Two air-driven racks turn a pinion that swings a robot arm; this body holds them. Datum: front face (y rearward), underside (z), centre line (x).
- Racks: 16 mm pistons along y, at x ±11.5, z 20; 0.4 MPa from the front, 0.7 MPa proof.
- Pinion shaft: upright at y 68, in two 12 x 24 x 6 bearings from z 3 and z 31. An 8 mm rod passes down through it.
- Front caps: four M3 round each bore, ±5.75 by ±12.
- Below: M4 at x ±18, y 34 and 59; dowels at x 0, y 24 and 83.
- Top, z 40: M4 at x ±6, dowels at x ±11, y 49; bearing retainer M3 at x ±17, y 68.
- Rear, y 88: M4 at x ±18, z 5.5 and 34.5; dowels at (-10.5, 8.5) and (10.5, 31.5).
- Dowels: 3 m6; pressed into this body at the top and rear, and into the part below it at the underside, where they stand out 5 mm and slip into this body.
- For assembly, 3 mm pins must hold the racks at y 38 left and y 48 right, z 20.
- 300 a year.

Everything here depends on the pinion lying true between the racks, so all bores are in one block of aluminium 6061-T6. It is milled on six sides and drilled as each is faced.

Both bearing seats are a single 24 mm bore from the top, which keeps them in line; a 20 mm hole continues below for the rod. The rack bores span z 12 to 28, which leaves 3 mm to each bearing.

The rack bores run right through, so they can be honed. They are honed 0.02 mm over, hard anodised to size and polished for the seals. A 20° cone at the front lets the seals enter.

At 45 mm width the side walls are 3 mm: 0.7 x 16 / (2 x 3) = 1.9 MPa. A 3 mm hole in each side takes the setting pin, and a 2.5 mm hole vents the room behind the pistons.

CAD program (build123d, mm):

```python
"""Swing housing. Its front face lies at y 8 here, so each y is 8 more than in the brief; x and z are the same."""

import math
from collections import namedtuple
from build123d import *

BASE_D = 180
MID_Y = BASE_D / 2                                  # the pinion shaft's axis, from the front of the machine's base
DOWEL_TIGHT, DOWEL_SLIP = 2.98, 3.04                # holes for 3 m6 dowels
COL_Y = 14
AXIS_Y = MID_Y - COL_Y                              # the same axis, in this program's y
COAT_ROOM, SEAL_LEAD, SEAL_SLOPE = 0.02, 1.2, 30    # piston bores are honed so much over, for their hard anodising; the cone by which a seal enters
CARRIAGE_Z = 86.5
RIB_H = 13.5
HOUSING_Z, HOUSING_H, HOUSING_HALF = CARRIAGE_Z + RIB_H, 40, 22.5
HOUSING_FRONT, HOUSING_BACK = 8, 96
HOUSING_BOLTS, HOUSING_PINS = [(x, y) for x in (-18, 18) for y in (42, 67)], [(0, 32), (0, 91)]
RACK_BORE, RACK_X, RACK_Z = 16, 11.5, 20
RACK_SLOPE = 20                                     # its lead-in, ISO 3601-2, for the lip seal and the cap's O-ring
CAP_BOLTS = [(x, z) for x in (-5.75, 5.75) for z in (-12, 12)]
SLIDE_BOLTS = [(x, z) for x in (-18, 18) for z in (5.5, 34.5)]
SLIDE_PINS = [(-10.5, 8.5), (10.5, 31.5)]
MODULE = 0.8
TOOTH_PITCH = MODULE * math.pi
RACK_SHIFT = 2 * TOOTH_PITCH
RACK_TIMING, TIMING_PIN = -25, 3                    # a setting pin through the housing holds each rack in depth and roll while the pinion goes in
SHAFT_Z = HOUSING_Z + 3
MAIN_BEARING = (12, 24, 6, 15.8)
RETAINER_X = 17
STOP_WALL_Y = 57
STOP_BOLT_X = 6
STOP_PIN_X = 11
WAYS = {"+X": (1, 0, 0), "-X": (-1, 0, 0), "+Y": (0, 1, 0), "-Y": (0, -1, 0), "+Z": (0, 0, 1), "-Z": (0, 0, -1)}
COARSE = {2: 0.4, 2.5: 0.45, 3: 0.5, 4: 0.7, 5: 0.8, 6: 1}
POINT = 0.3                                         # a 118 degree drill point, in diameters
Holes = namedtuple("Holes", "kind name points way d depth through head sink pitch slope", defaults=(False, None, None, None, 45))


def drilled(*sizes, **more):
    return Holes("drill", *sizes, **more)


def reamed(*sizes, **more):
    return Holes("ream", *sizes, **more)


def bored(*sizes, **more):
    """A flat-bottomed seat, finished with a boring head."""
    return Holes("bore", *sizes, **more)


def tapped(name, points, way, d, depth, pitch=None, **more):
    return Holes("tap", name, points, way, d, depth, pitch=pitch or COARSE[d], **more)


def sealed(h, slope=SEAL_SLOPE):
    """The same hole, with the cone that a seal needs at its mouth."""
    return h._replace(sink=round(h.d) + SEAL_LEAD, slope=slope)


def pilot(h):
    """Diameter and depth of the drill that goes before a tap or a reamer."""
    if h.kind == "tap":
        return round(round((h.d - h.pitch) * 20) / 20, 2), h.depth + 3 * h.pitch
    return (round((h.d - (0.15 if h.d < 5 else 0.2)) * 20) / 20, h.depth + 1) if h.kind == "ream" else (h.d, h.depth)


def lead_in(h):
    """Diameter of the chamfer at a hole's mouth."""
    return h.sink or {"ream": h.d + 0.6, "bore": h.d + 0.8}.get(h.kind)


def mouths(h, below=0):
    """Places at the holes, with z pointing out of them."""
    way = Vector(WAYS[h.way])
    return [Plane(Vector(p) + way * below, z_dir=-way).location for p in h.points]


def cut_holes(table):
    for h in table:
        r, top = h.d / 2, h.head[1] if h.head else 0
        side = [(0, 0), (h.head[0] / 2, 0), (h.head[0] / 2, top)] if h.head else [(0, 0)]
        side += [(lead_in(h) / 2, top), (r, top + (lead_in(h) / 2 - r) / math.tan(math.radians(h.slope)))] if lead_in(h) else [(r, top)]
        side.append((r, h.depth))
        core, deep = pilot(h)
        if h.through or h.kind in ("bore", "recess"):
            side.append((0, h.depth))
        else:
            side += [(core / 2, h.depth), (core / 2, deep)] * (deep > h.depth) + [(0, deep + POINT * core)]
        with Locations(*mouths(h)):
            add(Solid.revolve(Face(Wire.make_polygon([(a, 0, -b) for a, b in side])), 360, Axis.Z), mode=Mode.SUBTRACT)


def slab(x0, x1, y0, y1, z0, z1, mode=Mode.ADD):
    with Locations((x0, y0, z0)):
        Box(x1 - x0, y1 - y0, z1 - z0, align=Align.MIN, mode=mode)


RACKS = [(x, HOUSING_FRONT, RACK_Z) for x in (-RACK_X, RACK_X)]
RACK_BORES = sealed(reamed("rack bores", RACKS, "+Y", RACK_BORE + COAT_ROOM, HOUSING_BACK - HOUSING_FRONT, through=True), RACK_SLOPE)
HOUSING_STOP_PINS = reamed("stop wall dowels", [(x, STOP_WALL_Y, HOUSING_H) for x in (-STOP_PIN_X, STOP_PIN_X)], "-Z", DOWEL_TIGHT, 5)
HOUSING_SLIDE_PINS = reamed("slide plate dowels", [(x, HOUSING_BACK, z) for x, z in SLIDE_PINS], "-Y", DOWEL_TIGHT, 5)
HOUSING_HOLES = [
    RACK_BORES, HOUSING_STOP_PINS, HOUSING_SLIDE_PINS,
    tapped("cap screws", [(x + a, y, z + b) for x, y, z in RACKS for a, b in CAP_BOLTS], "+Y", 3, 8.5),
    drilled("spindle way", [(0, AXIS_Y, HOUSING_H)], "-Z", 20, HOUSING_H, through=True),
    bored("bearing seats", [(0, AXIS_Y, HOUSING_H)], "-Z", MAIN_BEARING[1], HOUSING_H - (SHAFT_Z - HOUSING_Z)),      # H7: the outer rings slide
    tapped("retainer screws", [(x, AXIS_Y, HOUSING_H) for x in (-RETAINER_X, RETAINER_X)], "-Z", 3, 7.5),
    tapped("stop wall screws", [(x, STOP_WALL_Y, HOUSING_H) for x in (-STOP_BOLT_X, STOP_BOLT_X)], "-Z", 4, 8.5),
    tapped("carriage screws", [(*b, 0) for b in HOUSING_BOLTS], "+Z", 4, 8.5),
    reamed("carriage dowels", [(*b, 0) for b in HOUSING_PINS], "+Z", DOWEL_SLIP, 6),
    tapped("slide plate screws", [(x, HOUSING_BACK, z) for x, z in SLIDE_BOLTS], "-Y", 4, 10.5),
    *[drilled("setting pin", [(s * HOUSING_HALF, AXIS_Y + s * RACK_SHIFT + RACK_TIMING, RACK_Z)], way, TIMING_PIN, 4, through=True) for s, way in ((-1, "+X"), (1, "-X"))],
    drilled("vent", [(HOUSING_HALF, AXIS_Y - 6, 30.5)], "-X", 2.5, 14)]
holes = HOUSING_HOLES

with BuildPart() as p:
    slab(-HOUSING_HALF, HOUSING_HALF, HOUSING_FRONT, HOUSING_BACK, 0, HOUSING_H)
    cut_holes(holes)

result = p.part
```
